- The wheel by which the user cranks a dividing head quickly. Its hub also presses a friction clutch. Distances run outward from the clutch washer's face.
- Washer: 28 mm outside, pressed by the hub with 220 N.
- Shaft: 15.96 mm, ending at 20 mm. A 5 mm wide key, 10 mm long and centred at 5.5 mm, stands 2 mm proud. The wheel must stay free to slide on it.
- Spring, 17 × 23 mm, presses the wheel inward from 11 mm; its 25 mm nut reaches 19.5 mm.
- Cap: 40 mm across, 4 mm thick, on the shaft's end, flush with the wheel.
- Feed block: a 60 mm pocket whose rim stands at 8 mm.
- Handle: 18 mm across, on an M6 screw 11 mm long.
- The clutch drags 0.7 N m; its share of the crank force must stay below 20 N. Peak torque 2.4 N m.
- Oily hands, 200 a year.

The clutch's drag sets the crank radius: 0.7 N m at 20 N needs 35 mm, so the handle stands at 36 mm. A 98 mm rim then leaves 4 mm outside the handle's base.

The wheel is turned from 6061 bar, and the keyway and handle thread are cut afterwards. At 2.4 N m the key presses with 2.4/0.008 = 300 N on about 2 × 5 mm of flat side, or 30 MPa, which this alloy carries.

A 44 mm hub reaches into the block's pocket and covers the whole washer. The rim starts at 11 mm, 3 mm clear of the block. From the front, a 34 mm recess takes spring and nut down to the hub.

The cap's wider recess, 41 mm, is 5 mm deep for a 4 mm cap. The cap rests on the shaft with 1 mm of air behind it. If it touched the wheel, it would take over the clamping from the spring and the clutch's setting would be lost.

The part in CadQuery (millimetres):

```python
"""Handwheel. It slides on its key: the spring in its recess presses it against the friction washers.

z runs outward from the axis of the dividing head's spindle; the clutch washer's face, the brief's zero, lies at z = 188.
"""

from math import cos, radians, sin
import cadquery as cq

HAND_KEY = (5, 5, 10, 3)
HAND_BORE = 16
BLOCK_W = 168
BLOCK_T = 28
FINE_T = 9
HAND_D, HAND_W, HAND_T, CAP_D, CAP_H, CRANK_R, CRANK_ANGLE = 98, 199, 13, 40, 4, 36, 25
FINE_W = BLOCK_W + (BLOCK_T - FINE_T) / 2
FRICTION_T = 1.5
HUB_W = FINE_W + FINE_T + FRICTION_T
SHAFT_END = HAND_W + HAND_T - CAP_H


def polar(r, angle):
    return r * cos(radians(angle)), r * sin(radians(angle))


HAND_KEYWAY = HAND_BORE / 2 + 2.3

face, ledge = HAND_W + HAND_T, SHAFT_END - 1

wheel = (
    cq.Workplane("XZ")
    .polyline([
        (HAND_BORE / 2, HUB_W), (44 / 2, HUB_W), (44 / 2, HAND_W), (HAND_D / 2, HAND_W), (HAND_D / 2, face),
        ((CAP_D + 1) / 2, face), ((CAP_D + 1) / 2, ledge), (34 / 2, ledge), (34 / 2, HAND_W), (HAND_BORE / 2, HAND_W),
    ])
    .close()
    .revolve(360, (0, 0, 0), (0, 1, 0))
)
wheel = wheel.edges(cq.selectors.RadiusNthSelector(-1)).chamfer(1)
wheel = wheel.faces("<Z").edges(cq.selectors.RadiusNthSelector(-1)).chamfer(0.5)

keyway = cq.Workplane("XY", origin=(0, 0, HUB_W)).box(
    HAND_KEYWAY, HAND_KEY[0], face - HUB_W, centered=(False, True, False)
)
crank_hole = (
    cq.Workplane("XY", origin=(0, 0, face))
    .pushPoints([polar(CRANK_R, CRANK_ANGLE)])
    .circle(3)
    .extrude(-HAND_T)
)

result = wheel.cut(keyway).cut(crank_hole)
```
